This part closes the front of a robot's gear case, where the forearm's spindle comes out.

- Datum: the front face of the spindle bearing's outer ring, 140 mm across. The ring's face is solid from 127 mm outward. It must be clamped against 400 N of hanging weight and the bearing's preload.
- The housing's bore is 140 mm. Its front face lies 2 mm ahead of the datum, is 164 mm across and has eight M5 threads on a 152 mm circle.
- The spindle is 110 mm across and turns at up to 420°/s. A lip seal of 110 × 130 × 8 mm must keep grease in and spray out, and go in from the front.
- A turning flange of 138 mm begins 41 mm ahead of the datum.
- The arm carries this part at its elbow, so it should be light.
- 300 a year.

Three jobs meet here: clamping the bearing, holding the seal, and closing the case. All are round, so one turned piece of 6061 does them, painted outside. It takes two chuckings, and a jig for the holes.

A spigot fits the 140 mm bore and presses on the outer ring alone, since its own bore is 126 mm. The flange ahead of it stands 0.6 mm off the housing. Without that gap the flange could land first and leave the ring loose. Liquid silicone flange sealant fills the gap at assembly, and keeps grease in and spray out there.

The flange is 11.4 mm thick and 164 mm across, flush with the housing. In front of it a nose of 141 mm carries the seal in a 130 mm seat, 9 mm deep and open to the front, with 5.5 mm of wall round it. The nose leaves 1.25 mm beside the screw heads.

The cap ends 39 mm ahead of the datum, 2 mm short of the turning flange.

The part in CadQuery (millimetres):

```python
"""Roll cap. z points forward along the spindle's axis; the datum, the front face of the bearing's outer ring, lies at z = 98."""

import cadquery as cq

CLEARANCE = 5.5  # for the M5 roll cap screws
LEAD_IN = 0.5
SLIP = 0.04
CLAMP_GAP = 0.3
BARREL_RADIUS = 82
BARREL_FRONT = 100
ROLL_BEARING_OUTER = 140
ROLL_SEAL_OUTER = 130

back = BARREL_FRONT - 2
flange_back = BARREL_FRONT + 2 * CLAMP_GAP
flange_front = 112
seal_floor = 128
front = 137

spigot = (ROLL_BEARING_OUTER - SLIP) / 2
nose = 141 / 2
bore = 126 / 2
seal_seat = ROLL_SEAL_OUTER / 2

# (radius, z) along the outside and back along the bore, with a lead-in on each corner that stands out
half_section = [
    (spigot - LEAD_IN, back),
    (spigot, back + LEAD_IN),
    (spigot, flange_back),
    (BARREL_RADIUS - LEAD_IN, flange_back),
    (BARREL_RADIUS, flange_back + LEAD_IN),
    (BARREL_RADIUS, flange_front - LEAD_IN),
    (BARREL_RADIUS - LEAD_IN, flange_front),
    (nose, flange_front),
    (nose, front - LEAD_IN),
    (nose - LEAD_IN, front),
    (seal_seat + LEAD_IN, front),
    (seal_seat, front - LEAD_IN),
    (seal_seat, seal_floor),
    (bore + LEAD_IN, seal_floor),
    (bore, seal_floor - LEAD_IN),
    (bore, back + LEAD_IN),
    (bore + LEAD_IN, back),
]

result = (
    cq.Workplane("XZ")
    .polyline(half_section)
    .close()
    .revolve(360, (0, 0, 0), (0, 1, 0))
    # roll cap screws
    .copyWorkplane(cq.Workplane("XY", origin=(0, 0, flange_front)))
    .polarArray(152 / 2, 22.5, 360, 8)
    .hole(CLEARANCE)
)
```
